Engine air passes through slotted steel panels in the hood of our pump vehicle. Each slot needs a cover that keeps rain and hose water out and lets the air through.

Take the panel's outer face as x = 0, and z = 0 as the upper edge of the cover. The slot is 726 long and runs from z = -12 to z = -38. The next cover begins at z = -41 and its slot at z = -53. The panel is 2 mm thick. A tank wall stands at x = 53, and the panel is drawn out 8 mm and slid along behind it when it is removed.

There is no load except a hand or a water jet. The finished panel is painted. With 15 in each vehicle, 600 a year are needed, so it should take few strokes to make.

The slat is a strip of 1.5 mm DC01, laser-cut and folded twice, with a cheek of the same sheet welded into each end. DC01 folds cleanly to a 1.5 mm inner radius, and this gauge welds well to a 2 mm panel.

Its top leg, 9 mm high, lies flat on the panel above the slot and takes the weld. From there the slat slopes out and then turns down steeply, to end at z = -39. That is 1 mm below the slot's lower edge, so water that comes from the front has to rise behind the slat to get in. If it ended at z = -37, a level jet would get in through the slot's last 1 mm. It leaves only 2 mm above the next slat, so the slats are welded on from the lowest up, while each one's edge is still open.

At the bottom it stands 20 mm off the panel, and this gap is the way for the air. The outside is at about 21.5 mm, so the panel can be drawn out 8 mm and still miss the tank.

At 738 mm the slat overlaps the slot by 6 mm at each end. The two folds stiffen it, so it needs no rib.

The cheeks fill the 20 mm between slat and panel. With open ends, slanting rain or a jet from the side would pass behind the slat into the slot. They lie within the slat's length, 4.5 mm clear of the slot, and are welded in before the slat goes on the panel. They cost two small blanks and two short welds a slat, but no further fold.

CAD program (CadQuery, mm):

```python
"""Long slat. x points away from the panel and y up, with the upper edge at y = 0; the length runs along z, half to each side of 0."""

import cadquery as cq

SLAT_T = 1.5
SLAT_START = 922
SLAT_END = {"long": 1660, "middle": 1440, "short": 1185}
SLAT_PATH = [(0, 0), (0, -9), (17, -22), (20, -39)]  # it ends 1 below the slot


def beside(path, gap):
    """The path moved to its left by gap."""
    ways = [(cq.Vector(*b) - cq.Vector(*a)).normalized() for a, b in zip(path, path[1:])]
    moved = []
    for point, a, b in zip(path, ways[:1] + ways, ways + ways[-1:]):
        scale = gap / (1 + a.dot(b))
        moved.append((point[0] - scale * (a.y + b.y), point[1] + scale * (a.x + b.x)))
    return moved


def corners(*points):
    """Selects the lengthwise edges whose middles are nearest to the points."""
    first, second = [cq.selectors.NearestToPointSelector((x, y, 0)) for x, y in points]
    return first + second


kind = "long"
half = (SLAT_END[kind] - SLAT_START) / 2
inner = beside(SLAT_PATH, SLAT_T)

# the folded sheet lies to the left of the path
blade = (
    cq.Workplane("XY", origin=(0, 0, -half))
    .polyline(SLAT_PATH + inner[::-1])
    .close()
    .extrude(2 * half)
)
blade = blade.edges("|Z").edges(corners(SLAT_PATH[1], inner[2])).fillet(2 * SLAT_T)
blade = blade.edges("|Z").edges(corners(inner[1], SLAT_PATH[2])).fillet(SLAT_T)

for z in (-half, half - SLAT_T):  # a cheek in each end, drawn a little way into the fold that it is welded to
    cheek = (
        cq.Workplane("XY", origin=(0, 0, z))
        .polyline([SLAT_PATH[1], beside(SLAT_PATH, SLAT_T / 2)[2], SLAT_PATH[3], (0, SLAT_PATH[3][1])])
        .close()
        .extrude(SLAT_T)
    )
    blade = blade.union(cheek)

result = blade
```
